- Supports the lower end of a coil spring on a damper's tube.
- Datum: the plane of the spring's lower end; heights upward.
- Spring: 63 outside, 49 inside, round wire 7 mm. It pushes down with 220 to 1,960 N and must be kept roughly central.
- Tube: 38.1 across. It has a rolled bead whose upper flank leaves the tube 1.0 mm above the datum and runs down and outward at 35° to the axis, to 41.5 across.
- The seat is slid on from above after the tube is painted and closed. It carries no torque.
- Room: 80 mm across.
- Stone chips, water and salt.
- 30,000 a year.

The load has to step in from the spring's 28 mm mean radius to a bead at about 20 mm. A drawn hat in 3.04 mm S355 does it in one piece, zinc plated because it is fitted after painting.

The bore is 38.7, so it slides over the tube with 0.3 mm a side. The bend from bore to flange has a 5.2 mm radius underneath, and that curve rests on the bead's flank. The spring's own force keeps it there, so it needs no fastening.

The collar stands 6 mm above the flange and is 44.8 outside. It is straight from 2.2 mm up, below the wire's innermost point at 3.5 mm, and limits the spring's shift to 2.1 mm a side. The flange is 63.5 across, as wide as the coil.

Counted as plain radial strips, the sheet bends most over the bead, with 1,960 / (2π × 21.5) × 6.5 = 94 Nmm per mm, or about 60 MPa.

The part in FreeCAD (millimetres):

```python
"""Body seat."""

import math

import FreeCAD as App
import Part
from FreeCAD import Vector

TUBE_D = 38.1
SEAT_D, SEAT_T, SEAT_BEND = 63.5, 3.04, 2.2
SEAT_HOLE_D, SEAT_COLLAR = TUBE_D + 0.6, 6
SEAT_RADIUS = SEAT_T + SEAT_BEND

# centre of the bend, shared by its inner and outer arcs
bend_x, bend_z = SEAT_HOLE_D / 2 + SEAT_RADIUS, SEAT_BEND
c45 = math.sqrt(0.5)

p1 = Vector(SEAT_HOLE_D / 2, 0, SEAT_COLLAR)
p2 = Vector(SEAT_HOLE_D / 2, 0, bend_z)
p3 = Vector(bend_x, 0, -SEAT_T)
p4 = Vector(SEAT_D / 2, 0, -SEAT_T)
p5 = Vector(SEAT_D / 2, 0, 0)
p6 = Vector(bend_x, 0, 0)
p7 = Vector(bend_x - SEAT_BEND, 0, bend_z)
p8 = Vector(SEAT_HOLE_D / 2 + SEAT_T, 0, SEAT_COLLAR)

outer_mid = Vector(bend_x - SEAT_RADIUS * c45, 0, bend_z - SEAT_RADIUS * c45)
inner_mid = Vector(bend_x - SEAT_BEND * c45, 0, bend_z - SEAT_BEND * c45)

profile = Part.Wire([
    Part.LineSegment(p1, p2).toShape(),
    Part.Arc(p2, outer_mid, p3).toShape(),
    Part.LineSegment(p3, p4).toShape(),
    Part.LineSegment(p4, p5).toShape(),
    Part.LineSegment(p5, p6).toShape(),
    Part.Arc(p6, inner_mid, p7).toShape(),
    Part.LineSegment(p7, p8).toShape(),
    Part.LineSegment(p8, p1).toShape(),
])
shell = Part.Face(profile).revolve(Vector(0, 0, 0), Vector(0, 0, 1), 360)

result = shell
Part.show(result)
```
